At the end of each arm of a small quadcopter, one part must hold the motor and the rotor's bearings, guard the gear and stand on the floor, through falls of 1 m. From the floor under the rotor axis, x outward, it takes two 3 x 6 x 2 mm bearings with outer faces at z 22.3 and 40.6, and an 8.5 x 20 mm motor at x -11.29 with its face down at z 22 and a 4.1 mm pinion below, meshing with a 19.6 mm gear whose rim spans z 18.9 to 20.6; the arm is a 3 mm square tube at z 29 ending at x -18.5, with two 0.4 mm wires leaving its end upward. A wiring cover clips under a block 5.2 mm wide, z 26.5 to 31.5, and drops by a 1.5 mm hole over a pin that rises to z 36 at x -20.2, y 1.75; its hook, 0.25 mm above the motor's top at z 42, keeps the motor from leaving its seat. The rotor gives 0.5 N of lift and 7 mN m of torque, and 240,000 mounts are made a year.

The gear mesh decides this part: motor and bearings share one moulding, so no joint between separate housings shifts their 11.29 mm spacing. PA6-GF30 is stiffer than plain nylon and swells less with moisture.

The tool parts on the plane of symmetry, stepped round the off-centre pin and peg, and slides form the bores. Three crush ribs in each round seat are 0.1 mm tight on diameter and centre what is pushed in; two in the tube's seat are together 0.2 mm tight across it. The bearing shoulders have a 4.8 mm bore, so they touch only the outer rings. The lower bearing enters from below and its shoulder takes the lift.

Two posts, 1.1 x 2 mm, and a sloping plate tied to the motor sleeve carry the upper bearing. The guard's inside radius is 10.8 mm, 1 mm outside the gear, and its wall, 1.2 mm thick at the top, runs down into the leg. Windows lighten the leg and the sleeve. A slot along the top of the tube's socket lets the wires out.

CAD program (build123d, mm):

```python
"""Motor mount."""

import math
from functools import cache
from build123d import *

ARM = 107.5  # centre to rotor shaft
BOOM_Z = 29
BOOM = 3
BOOM_LENGTH = 75
BOOM_ROOT = 14  # centre to the boom's inner end
BOOM_TIP = BOOM_ROOT + BOOM_LENGTH - ARM  # measured from the rotor shaft, like all sizes of an arm
DRAFT = 1
LEAD_IN = 0.3
MODULE, GEAR_TEETH, PINION_TEETH = 0.3, 64, 11
MESH_PLAY = 0.04  # on the centre distance: the teeth then run from 0.1 closer to 0.1 wider
MOTOR_X = -MODULE * (GEAR_TEETH + PINION_TEETH) / 2 - MESH_PLAY
MOTOR_D = 8.5
MOTOR_L = 20
MOTOR_Z = 22
MOTOR_SEAT = MOTOR_D + 0.05  # between its ribs; the windowed sleeve lies close to keep the mesh
BEARING_D = 6
BEARING_W = 2
LOWER_BEARING_Z, TOWER_Z = 22.3, 40.6
GRIP, PLAY = 0.04, 0.05  # flat faces that grip, and faces that locate
CRUSH, CRUSH_W, CRUSH_RIBS = 0.2, 0.7, 3  # the ribs in the booms' seats are this much tighter than the boom
CRUSH_Z = BOOM_Z + 1.15  # they press on the boom's solid upper corners, clear of its thin wall
GUARD_R, GUARD_WALL, GUARD_Z = 12, 1.2, 22.6
GUARD_EDGE = [(-17, 22.2), (-13, 21.3, 8), (-5, 18.8, 14), (1, 13, 10), (5, 0, 1.8)]  # the lower edge, seen from the side
WINDOW_Z, WINDOW_X, STRUT = (2.6, 18.4), (6.8, 2.2), 2.3  # the leg's windows; x of their slanted edge at bottom and top
SPOKE, SPOKE_Z = 1.4, 21.5
HOUSING_D, HOUSING_H, SHOULDER_D = 7.7, 3.1, 4.8
POST_X, POST_W, WEB_Z = (2.45, 3.55), 2, 28.5
SLEEVE_D, FLOOR, PINION_HOLE = 10.2, 0.8, 4.5
SLEEVE_WINDOW = (-11.5, -7.5, 23.8, 35.6)
TOP_PLATE = [(4.5, TOWER_Z - HOUSING_H), (4.5, TOWER_Z), (-6, TOWER_Z, 3), (-14.5, 36.3), (-17, 36.3), (-17, 34), (-12.5, 34.8), (-4.5, TOWER_Z - HOUSING_H, 3)]
SOCKET_W, SOCKET_H, SOCKET_END = 5.2, 5, -31  # under the cover
SOCKET_TOP, SOCKET_BOTTOM = BOOM_Z + SOCKET_H / 2, BOOM_Z - SOCKET_H / 2
WIRE_WAY = 1.3
PEG, PEG_D, PEG_Z = (-22.8, -1.1), 3.1, 19.3
PIN, PIN_D = (-20.2, 1.75), 1.2
COVER_Z = (22.8, 36.3)
COVER_DRAFT = 0.6
RIB = 1


def rounded(corners, inset=0.0, plane=Plane.XY):
    """A face through corners (u, v) or (u, v, radius), its sides moved in by inset."""
    points = [Vector(c[0], c[1]) for c in corners]
    sense = math.copysign(1, sum(a.cross(b).Z for a, b in zip(points, points[1:] + points[:1])))
    bends = []
    for k, (point, corner) in enumerate(zip(points, corners)):
        come, go = (point - points[k - 1]).normalized(), (points[(k + 1) % len(points)] - point).normalized()
        point += Vector(0, 0, sense).cross(come + go) * (inset / (1 + come.dot(go)))
        radius, half = corner[2] if len(corner) > 2 else 0, math.radians(come.get_angle(go)) / 2
        leg = radius * math.tan(half)
        bends.append((point - come * leg, point + (go - come).normalized() * radius * (1 / math.cos(half) - 1), point + go * leg, radius))
    edges = []
    for (start, crown, end, radius), following in zip(bends, bends[1:] + bends[:1]):
        if radius:
            edges.append(Edge.make_three_point_arc(start, crown, end))
        edges.append(Edge.make_line(end, following[0]))
    return plane * Face(Wire(edges))


def drafted(corners, start, end, draft=DRAFT, inset=0.0, plane=Plane.XY):
    """A prism on corners, from start to end along the plane's normal, that narrows toward its end."""
    narrower = inset + abs(end - start) * math.tan(math.radians(draft))
    return Solid.make_loft([rounded(corners, i, plane.offset(at)).outer_wire() for at, i in ((start, inset), (end, narrower))], ruled=True)


def box_corners(u0, u1, v0, v1, radius=0):
    return [(u0, v0, radius), (u1, v0, radius), (u1, v1, radius), (u0, v1, radius)]


def across(corners, reach, draft=DRAFT, plane=Plane.XZ):
    """A side profile pulled both ways from its plane, with draft."""
    return drafted(corners, 0, reach, draft, plane=plane).fuse(drafted(corners, 0, -reach, draft, plane=plane))


def tear(rotor_r, motor_r, z):
    """The outline that wraps a circle about the rotor shaft and one about the motor."""
    cos = (rotor_r - motor_r) / MOTOR_X
    way = Vector(cos, math.sqrt(1 - cos * cos))
    a, b, flip = way * rotor_r, way * motor_r + Vector(MOTOR_X, 0), lambda p: Vector(p.X, -p.Y)
    edges = [Edge.make_three_point_arc(flip(a), (rotor_r, 0), a), Edge.make_line(a, b), Edge.make_three_point_arc(b, (MOTOR_X - motor_r, 0), flip(b)), Edge.make_line(flip(b), flip(a))]
    return Pos(0, 0, z) * Face(Wire(edges))


def guard_room():
    """The room inside guard and leg, which opens downward."""
    rotor_r, motor_r, grow = GUARD_R - GUARD_WALL, SLEEVE_D / 2 - GUARD_WALL, (GUARD_Z + 1) * math.tan(math.radians(COVER_DRAFT))
    return Solid.make_loft([tear(rotor_r + grow, motor_r + grow, -1).outer_wire(), tear(rotor_r, motor_r, GUARD_Z).outer_wire()], ruled=True)


def under_guard():
    """What lies under the guard's lower edge."""
    return Solid.extrude(rounded([*GUARD_EDGE, (GUARD_R + 2, 0), (GUARD_R + 2, -2), (GUARD_EDGE[0][0], -2)], plane=Plane.XZ.offset(-GUARD_R - 2)), (0, -2 * GUARD_R - 4, 0))


def crush_rib(start, out, way, length, tight=CRUSH):
    """A V rib that runs along way, with a ramp at start. Start lies on the face that it holds, and out points into the seat's wall."""
    section = lambda crest, at: rounded([(crest, 0), (0.2, -CRUSH_W / 2), (0.2, CRUSH_W / 2)], plane=Plane(start, out, way).offset(at)).outer_wire()
    return Solid.make_loft([section(2 * PLAY, 0), section(-tight / 2, 0.4), section(-tight / 2, length)], ruled=True)


def ribs_round(d, z, way, length):
    """The crush ribs of an upright seat for diameter d: a light push fit, half as tight as the booms'."""
    return [crush_rib((d / 2, 0, z), (1, 0, 0), (0, 0, way), length, CRUSH / 2).rotate(Axis.Z, 360 * k / CRUSH_RIBS) for k in range(CRUSH_RIBS)]


def square_bore(mouth, depth, way):
    """The seat of a boom along x, with its lead-in: roof and floor carry the bending, a crush rib on each side grips."""
    seat = box_corners(-BOOM / 2 - PLAY, BOOM / 2 + PLAY, BOOM_Z - (BOOM - GRIP) / 2, BOOM_Z + (BOOM - GRIP) / 2)
    ribs = [crush_rib((mouth + way * LEAD_IN, side * BOOM / 2, CRUSH_Z), (0, side, 0), (way, 0, 0), depth) for side in (1, -1)]
    return [drafted(seat, mouth, mouth + way * depth, 0, plane=Plane.YZ).cut(*ribs), drafted(seat, mouth, mouth + way * LEAD_IN, 45, -LEAD_IN, Plane.YZ)]


@cache
def make_motor_mount():
    sleeve_r, housing_r, low = SLEEVE_D / 2, HOUSING_D / 2, MOTOR_Z - FLOOR
    base = (Align.CENTER, Align.CENTER, Align.MIN)
    with BuildPart() as mount:
        # Guard and leg
        extrude(tear(GUARD_R, sleeve_r, 0), GUARD_Z)
        chamfer(mount.edges().group_by(Axis.Z)[-1], 0.35)
        add([guard_room(), under_guard()], mode=Mode.SUBTRACT)
        side_window = rounded([(WINDOW_X[0], WINDOW_Z[0], 2), (GUARD_R, WINDOW_Z[0]), (GUARD_R, WINDOW_Z[1]), (WINDOW_X[1], WINDOW_Z[1], 2.2)], plane=Plane.XZ.offset(5))
        end_window = rounded([(STRUT / 2, WINDOW_Z[0], 2), (6, WINDOW_Z[0]), (6, WINDOW_Z[1]), (STRUT / 2, WINDOW_Z[1], 2)], plane=Plane.YZ.offset(GUARD_R - 5))
        windows = [Solid.extrude(side_window, (0, -GUARD_R, 0)), Solid.extrude(end_window, (GUARD_R, 0, 0))]
        add(windows + [w.mirror(Plane.XZ) for w in windows], mode=Mode.SUBTRACT)
        # Motor sleeve and top plate, under one sloping top
        sleeve = Solid.make_cylinder(sleeve_r, MOTOR_L, Plane((MOTOR_X, 0, low)))
        add(sleeve & across([(TOP_PLATE[0][0], 0), *TOP_PLATE[1:5], (TOP_PLATE[4][0], 0)], GUARD_R))
        add(Solid.extrude(tear(housing_r, sleeve_r, BOOM_Z), (0, 0, MOTOR_L)) & across(TOP_PLATE, GUARD_R))
        extrude(rounded(box_corners(*SLEEVE_WINDOW, 1.2), plane=Plane.XZ), sleeve_r + 1, both=True, mode=Mode.SUBTRACT)
        # Lower bearing housing, spokes, posts and web
        housing_top = LOWER_BEARING_Z + HOUSING_H
        revolve(rounded([(0, LOWER_BEARING_Z), (housing_r, LOWER_BEARING_Z), (housing_r, housing_top - 0.3), (0, housing_top + 0.5)], plane=Plane.XZ), Axis.Z)
        reach = GUARD_R - GUARD_WALL / 2
        spoke = [(housing_r - 0.5, LOWER_BEARING_Z), (housing_r + 1, LOWER_BEARING_Z), (reach, SPOKE_Z - 0.4), (reach, GUARD_Z - 0.1),
                 (housing_r + 1.5, housing_top - 0.4), (housing_r - 0.5, housing_top - 0.4)]
        for side in (1, -1):
            rib = Solid.extrude(rounded([(side * r, z) for r, z in spoke], plane=Plane.YZ.offset(-SPOKE)), (2 * SPOKE, 0, 0))
            add(rib & drafted(box_corners(-SPOKE / 2 - 0.1, SPOKE / 2 + 0.1, 15, 30), 0, -side * GUARD_R, COVER_DRAFT, plane=Plane.XZ))
        extrude(rounded([*spoke[:4], (POST_X[1] - 0.05, housing_top + 0.4, 2.5), (POST_X[1] - 0.05, WEB_Z + 1), (spoke[0][0], WEB_Z + 1)], plane=Plane.XZ), SPOKE / 2, both=True)
        extrude(rounded(box_corners(MOTOR_X + sleeve_r - 0.4, -POST_X[1] + 0.3, LOWER_BEARING_Z + 0.4, WEB_Z), plane=Plane.XZ), SPOKE / 2, both=True)
        with BuildSketch(Plane.XY.offset(housing_top - 1)):
            with GridLocations(sum(POST_X), 0, 2, 1):
                RectangleRounded(POST_X[1] - POST_X[0], POST_W, 0.4)
        extrude(amount=TOWER_Z - housing_top - 1)
        # Boom socket with gusset, peg and the cover's pin
        extrude(rounded(box_corners(SOCKET_END, MOTOR_X - 3.5, SOCKET_BOTTOM, SOCKET_TOP), plane=Plane.XZ), SOCKET_W / 2, both=True)
        extrude(rounded([(SOCKET_END + 3, SOCKET_BOTTOM), (MOTOR_X - sleeve_r + 0.4, GUARD_Z + 0.4), (MOTOR_X - sleeve_r + 0.4, SOCKET_BOTTOM)], plane=Plane.XZ), RIB / 2, both=True)
        with Locations((*PEG, PEG_Z)):
            Cone(PEG_D / 2 - 0.25, PEG_D / 2 - 0.1, SOCKET_BOTTOM - PEG_Z, align=base)
        with Locations((*PIN, SOCKET_TOP)):
            Cone(PIN_D / 2 + 0.1, PIN_D / 2 - 0.05, COVER_Z[1] - 0.3 - SOCKET_TOP, align=base)
        add(square_bore(SOCKET_END, BOOM_TIP - SOCKET_END, 1), mode=Mode.SUBTRACT)
        extrude(rounded([(SOCKET_END, SOCKET_TOP), (SOCKET_END, BOOM_Z - 1), (MOTOR_X - sleeve_r - 0.05, BOOM_Z - 1), (MOTOR_X - sleeve_r - 0.05, SOCKET_TOP)], plane=Plane.XZ),
                WIRE_WAY / 2, both=True, mode=Mode.SUBTRACT)
        # Seats of motor and bearings
        add(motor_bore() + bearing_seat(LOWER_BEARING_Z, 1) + bearing_seat(TOWER_Z, -1), mode=Mode.SUBTRACT)
    return mount.part


def motor_bore():
    """The motor's seat, and the hole in its floor that the pinion passes."""
    seat = Solid.make_cylinder(MOTOR_SEAT / 2, MOTOR_L, Plane.XY.offset(MOTOR_Z)).cut(*ribs_round(MOTOR_D, SLEEVE_WINDOW[3], -1, MOTOR_L))
    return [seat.translate((MOTOR_X, 0, 0)), Solid.make_cylinder(PINION_HOLE / 2, 2 * FLOOR, Plane((MOTOR_X, 0, MOTOR_Z - 1.5 * FLOOR)))]


def bearing_seat(z, way):
    """An MR63 seat from its mouth at z, with lead-in and shoulder."""
    seat, deep = BEARING_D / 2 + PLAY, HOUSING_H + 0.6
    steps = [(0, -0.01), (seat + 0.1, -0.01), (seat, LEAD_IN), (seat, BEARING_W), (SHOULDER_D / 2, BEARING_W), (SHOULDER_D / 2, deep), (0, deep)]
    return [Solid.revolve(rounded([(r, z + way * h) for r, h in steps], plane=Plane.XZ), 360, Axis.Z).cut(*ribs_round(BEARING_D, z + way * LEAD_IN, way, BEARING_W))]


result = make_motor_mount()
```
